Three of these gears carry the drive from a central sun to the toothed ring that turns an AGV's wheel. Each spins on its own fixed pin.

1. Sun: 21 teeth, module 1.25, 20°, no profile shift, 35.625 mm from the pin's axis.
2. Ring: 93 internal teeth of the same module.
3. The gear turns on a drawn-cup needle bearing, 14 mm outside and 12 mm long, which it must grip with a light press.
4. It runs in a 14.4 mm wide slot, between two shims of 0.5 mm.
5. A brake stop puts 1.5 kN on the sun mesh and the same on the ring mesh, so each tooth is bent both ways.
6. It runs packed in grease.
7. Three go in each unit: 900 a year.

A centre distance of 35.625 mm with a 21-tooth sun leaves 36 teeth, 47.5 mm over the tips. The slot less its shims is 13.4 mm wide, so the gear is 13 mm and keeps 0.4 mm of end play.

At 1.5 kN a tooth sees 1,500 / (13 x 1.25) = 92 MPa, or roughly 230 MPa with a form factor of 2.5. Because that stress reverses each turn and the flanks also roll under pressure, I choose 16MnCr5, carburised 0.3 mm deep. The teeth are only 0.87 mm thick at their tips, so a case of 0.5 mm from each flank would harden them right through and leave them brittle.

The blank is a plain disc turned from bar, open at both ends for the hob. After hardening the bore is ground to 13.985 mm, which grips the thin needle cup without closing it much. Nearly 14 mm of steel between bore and roots keeps the gear round. Edges are broken by 0.3 mm so that they do not cut the shims.

CAD program (CadQuery, mm):

```python
"""Second planet."""

import math
import cadquery as cq

PRESSURE_ANGLE = 20
LIGHT_PRESS = 0.015
EDGE = 0.3
SECOND_M = 1.25
SECOND_PLANET = 36
BACKLASH = 0.07
SECOND_W = 13
SECOND_NEEDLES = (10, 14, 12)


def polar(radius, angle):
    return radius * math.cos(math.radians(angle)), radius * math.sin(math.radians(angle))


def tip_d(module, teeth, shift=0):
    return module * (teeth + 2 + 2 * shift)


def half_tooth(module, teeth, shift, backlash, radius):
    """Half the angle that an involute tooth takes up at a radius."""
    pressure = math.radians(PRESSURE_ANGLE)
    here = math.acos(min(1, module * teeth / 2 * math.cos(pressure) / radius))
    thickness = module * (math.pi / 2 + 2 * shift * math.tan(pressure)) - backlash
    return math.degrees(thickness / (module * teeth) + math.tan(pressure) - pressure - math.tan(here) + here)


def tooth_gaps(module, teeth, width, shift=0, backlash=BACKLASH):
    """The gaps of an external gear, with a tooth on +x."""
    root, tip = module * (teeth / 2 - 1.25 + shift), tip_d(module, teeth, shift) / 2 + 0.2
    start = max(root + 0.25 * module, module * teeth / 2 * math.cos(math.radians(PRESSURE_ANGLE)))
    radii = [start + (tip - start) * share for share in (0, 0.4, 1)]
    angles = [half_tooth(module, teeth, shift, backlash, r) for r in radii]
    foot = angles[0] + math.degrees(0.15 * module / root)
    near = [polar(r, a) for r, a in zip(radii, angles)]
    far = [polar(r, 360 / teeth - a) for r, a in zip(radii, angles)]
    gap = (
        cq.Workplane("XY")
        .moveTo(*near[0])
        .threePointArc(near[1], near[2])
        .lineTo(*far[2])
        .threePointArc(far[1], far[0])
        .lineTo(*polar(root, 360 / teeth - foot))
        .lineTo(*polar(root, foot))
        .close()
        .extrude(width)
        .val()
    )
    return cq.Workplane("XY").polarArray(0, 0, 360, teeth).eachpoint(lambda loc: gap.moved(loc))


def planet_blank(tip, width, needles):
    return (
        cq.Workplane("XY")
        .circle(tip / 2)
        .circle((needles[1] - LIGHT_PRESS) / 2)
        .extrude(width)
        .faces("|Z")
        .edges()
        .chamfer(EDGE)
    )


planet = planet_blank(tip_d(SECOND_M, SECOND_PLANET), SECOND_W, SECOND_NEEDLES)
planet = planet.cut(tooth_gaps(SECOND_M, SECOND_PLANET, SECOND_W))

result = planet
```
